- Closes a service window in the side of a robot's cast base.
- Datum: the window's centre, on a flat, upright machined face. The window is 58 mm long and 16 mm high, with 7 mm corner radii.
- The base has two M5 threads, 38 mm to each side of the centre, at mid-height.
- Flat room on the face: 55 mm to each side, 30 mm up and down.
- No load beyond a knock from a tool or a trolley. Oil mist and splashing water outside.
- It comes off for service with a hand tool.
- 3,000 a year.

The plate only has to cover the window and survive knocks, so it is flat S235 sheet, 3 mm thick, laser-cut and painted against the wet.

It measures 92 × 28 mm. That laps the window by 6 mm above and below, and by 17 mm at each end, where the screws need the room. The two 5.5 mm holes stand 38 mm from the centre. From each hole's edge, 6.25 mm of metal remains to the window and 5.25 mm to the plate's end.

The corners have a 10 mm radius, so no point sticks out to catch on. The laser leaves the edges sharp all round: they are broken by about 0.5 mm before painting, so that they don't cut a hand and the paint holds on them. There is no gasket: the plate keeps out knocks and most splashes, but it isn't a tight seal.

CAD program (CadQuery, mm):

```python
"""Side plate, drawn lying flat. The origin is the window's centre on the base's face, X runs along the window, and Z points away from the base."""

import cadquery as cq

CLEARANCE = {3: 3.4, 4: 4.5, 5: 5.5, 6: 6.6, 8: 9, 10: 11, 12: 13.5, 16: 17.5}

thickness = 3

result = (
    cq.Workplane("XY")
    .rect(92, 28)
    .extrude(thickness)
    .edges("|Z")
    .fillet(10)
    .cut(
        cq.Workplane("XY")
        .pushPoints([(-38, 0), (38, 0)])
        .circle(CLEARANCE[5] / 2)
        .extrude(thickness)
    )
)
```
